Close the underside of an outdoor robot's case and carry what stands in it. The opening is 458 x 280 mm; all positions are from its centre.

- Case bars: M4 at x 0 and ±105, y ±131.
- End plates: M3 at x ±223, y ±48 and ±115.
- Shelf pillars: M4 at (±175, ±110).
- Battery runners: M5 at x -100 and 140, y -30 and 70. The battery weighs 9 kg.
- Two 80 mm fans blow out at (-168, ±50), M4 on a 71.5 mm square.
- Two air inlets at (185, ±55), each under a 52 mm filter, with guards screwed on from below by M3 on a 50 mm square.
- Contactor: M3 from above at (-6, -92) and (46, -92). Tilt sensor: M3 from above at (185, ±18).

Rain comes from above, and foam strips seal the edges. Twelve a year.

This is a flat plate with many holes, so it is laser-cut from 5052 sheet in one go and powder coated.

Thickness is 3 mm. The battery's 88 N in the middle of the 262 mm between the bars makes a strip 260 wide sag 0.8 mm; 2 mm sheet would sag over three times that. It also gives M3 threads six turns, so contactor, sensor and inlet guards need no nuts.

The plate is 456.8 x 278.8, which leaves 0.6 mm all round for the coat and for fitting.

Each fan blows through seven slots, 6 wide with 4 mm webs, cut to the fan's 76 mm circle. They open nearly 60% of it. Each inlet has five slots of 40 x 5, about 970 mm². The inlets are therefore the narrow point of the air path, and the temperature inside must be tested.

The model, in CadQuery:

```python
"""Floor."""

import math
import cadquery as cq


def grid(a, b, u=0, v=0):
    """Four points, a and b to each side of (u, v)."""
    return [(u + i * a, v + k * b) for i, k in ((1, 1), (-1, 1), (-1, -1), (1, -1))]


def polar(r, angle):
    return r * math.cos(math.radians(angle)), r * math.sin(math.radians(angle))


def ring(d, count, start=0):
    return [polar(d / 2, start + 360 * k / count) for k in range(count)]


CLEAR = {2.5: 2.9, 3: 3.4, 4: 4.5, 5: 5.5, 6: 6.6}
CASE_HALF = 229
SPIGOT = 14
CASE_IN, SEAM_Y, SEAM_GAP, FLOOR_T = CASE_HALF - SPIGOT, 140, 0.6, 3
LID_SCREWS = [(x, y) for x in (-105, 0, 105) for y in (-131, 131)]  # into the case bars, here from below; the lid has the same pattern
PANEL_SCREW_Z = 8
EDGE_SCREW_Y = (-115, -48, 48, 115)  # they hold the ends of lid and floor down on the foam, and stand outside it
EDGE_SCREWS = [(side * (CASE_IN + PANEL_SCREW_Z), y) for side in (-1, 1) for y in EDGE_SCREW_Y]
BATTERY_AT = (20, 20)
BATTERY_LUGS = (120, 88)
RUNNER_SCREWS = ring(100, 2, 90)
FANS = [(-168, -50), (-168, 50)]
FAN_SCREWS = grid(35.75, 35.75)
VENTS = [(185, -55), (185, 55)]
VENT_SCREWS = grid(25, 25)
CONTACTOR_AT, CONTACTOR_SCREWS, TILT_AT, TILT_SCREWS = (20, -92), ring(52, 2), (185, 0), ring(36, 2, 90)
PILLARS = grid(175, 110)


def moved(points, u, v):
    return [(a + u, b + v) for a, b in points]


RUNNERS = [(BATTERY_AT[0] + side * BATTERY_LUGS[0], BATTERY_AT[1]) for side in (1, -1)]


def make_floor():
    """Air comes in through the filtered vents and leaves by the fans; all of these slots face the ground."""
    fans = [p for at in FANS for p in moved(FAN_SCREWS, *at)]
    runners = [p for at in RUNNERS for p in moved(RUNNER_SCREWS, *at)]
    vents = [p for at in VENTS for p in moved(VENT_SCREWS, *at)]
    floor = (
        cq.Workplane("XY")
        .box(2 * (CASE_HALF - SEAM_GAP), 2 * (SEAM_Y - SEAM_GAP), FLOOR_T, centered=(True, True, False))
        .edges("|Z")
        .fillet(1)
        .faces(">Z")
        .workplane(origin=(0, 0, 0))
    )
    for k in range(-3, 4):
        length = round(2 * math.sqrt(38**2 - (10 * k) ** 2))
        floor = floor.pushPoints(moved(FANS, 10 * k, 0)).slot2D(length, 6, 90).cutThruAll()
    return (
        floor.pushPoints([p for k in range(-2, 3) for p in moved(VENTS, 9 * k, 0)])
        .slot2D(40, 5, 90)
        .cutThruAll()
        .pushPoints(LID_SCREWS + PILLARS + fans)
        .hole(CLEAR[4])
        .pushPoints(EDGE_SCREWS)
        .hole(CLEAR[3])
        .pushPoints(runners)
        .hole(CLEAR[5])
        .pushPoints(moved(CONTACTOR_SCREWS, *CONTACTOR_AT) + moved(TILT_SCREWS, *TILT_AT) + vents)
        .hole(3)
    )


result = make_floor()
```
